Three of these stand round the edge of a spring-applied brake, at a radius of 50 mm, 120° apart. They set how far the fixed plate stands from the electromagnet's face, and they guide the armature between the two.

Taking the magnet's face as zero: the armature is 3.8 thick and must have 0.2 of travel, and the lined disc beyond it is 6.0 thick. The fixed plate bears on the sleeve's end and has a 4.5 hole. The magnet has a seat 6 across and 2.3 deep, with an M4 thread below it. The armature's notch is 8.15 wide.

When the brake slips it makes 12.5 N m, half through the armature and half through the plate. The brake still works with a travel of 0.1 to 0.3. We need 60,000 a year.

Length is what matters here: 0.2 + 3.8 + 6.0 = 10.0 mm from shoulder to end. An error there goes straight into the armature's travel, which may vary by only 0.1 mm either way, so the sleeve is turned from bar and its end is faced to suit.

The outside is 8 mm, for 0.15 mm of play in the armature's notch. Slipping puts 12.5/0.05/3 = 83 N on each sleeve. A foot of 5.96 mm stands in the magnet's seat and takes this sideways load, so the M4 screw through the 4.2 mm bore only clamps. The foot is 2 mm long in a seat of 2.3, so the shoulder, not the foot, lands on the magnet.

Stainless 303 turns freely and is practically non-magnetic. A mild steel sleeve would carry flux from the magnet and draw the armature sideways against it.

CAD program (CadQuery, mm):

```python
"""Sleeve. z = 0 is the shoulder, on the pole face."""

import cadquery as cq

LEAD, SMALL_LEAD = 0.5, 0.2  # lead-in chamfers
SLIP = 0.04  # comes off every spigot
FRONT_L = 18
FRAME_L = 63
REAR_L = 27.5
HOUSING_L = 29
FRAME_AT = -FRONT_L
REAR_AT = FRAME_AT - FRAME_L
HOUSING_AT = REAR_AT - REAR_L
BACK_AT = HOUSING_AT - HOUSING_L
HOUSING_FLOOR = 4
BRAKE_L = 17
SLEEVE_D = 8
SLEEVE_BORE = 4.2
SLEEVE_SEAT_D = 6
SLEEVE_FOOT = 2
BRAKE_GAP = 0.2
PLATE_T = 3.8
DISC_T = 3
LINING_T = 1.5
BRAKE_AT = BACK_AT + HOUSING_FLOOR + BRAKE_L  # the pole face
ARMATURE_AT = BRAKE_AT + BRAKE_GAP
DISC_AT = ARMATURE_AT + PLATE_T + LINING_T
PLATE_AT = DISC_AT + DISC_T + LINING_T
SLEEVE_L = PLATE_AT - BRAKE_AT  # sets the gap, and is faced to suit the bonded disc; the brake works with a gap of 0.1 to 0.3


def section(points):
    """Half a section, as (radius, z) corners, to revolve about Z."""
    return cq.Workplane("XZ").polyline(points).close()


SLEEVE_FOOT_R = (SLEEVE_SEAT_D - SLIP) / 2
SLEEVE_STEPS = [
    (SLEEVE_FOOT_R - 0.3, -SLEEVE_FOOT),
    (SLEEVE_FOOT_R, 0.3 - SLEEVE_FOOT),
    (SLEEVE_FOOT_R, 0),
    (SLEEVE_D / 2, 0),
    (SLEEVE_D / 2, SLEEVE_L - LEAD),
    (SLEEVE_D / 2 - LEAD, SLEEVE_L),
]

bore = SLEEVE_BORE / 2
sleeve = section(
    [(bore, -SLEEVE_FOOT), *SLEEVE_STEPS, (bore + SMALL_LEAD, SLEEVE_L), (bore, SLEEVE_L - SMALL_LEAD)]
).revolve(360, (0, 0, 0), (0, 1, 0))

result = sleeve
```
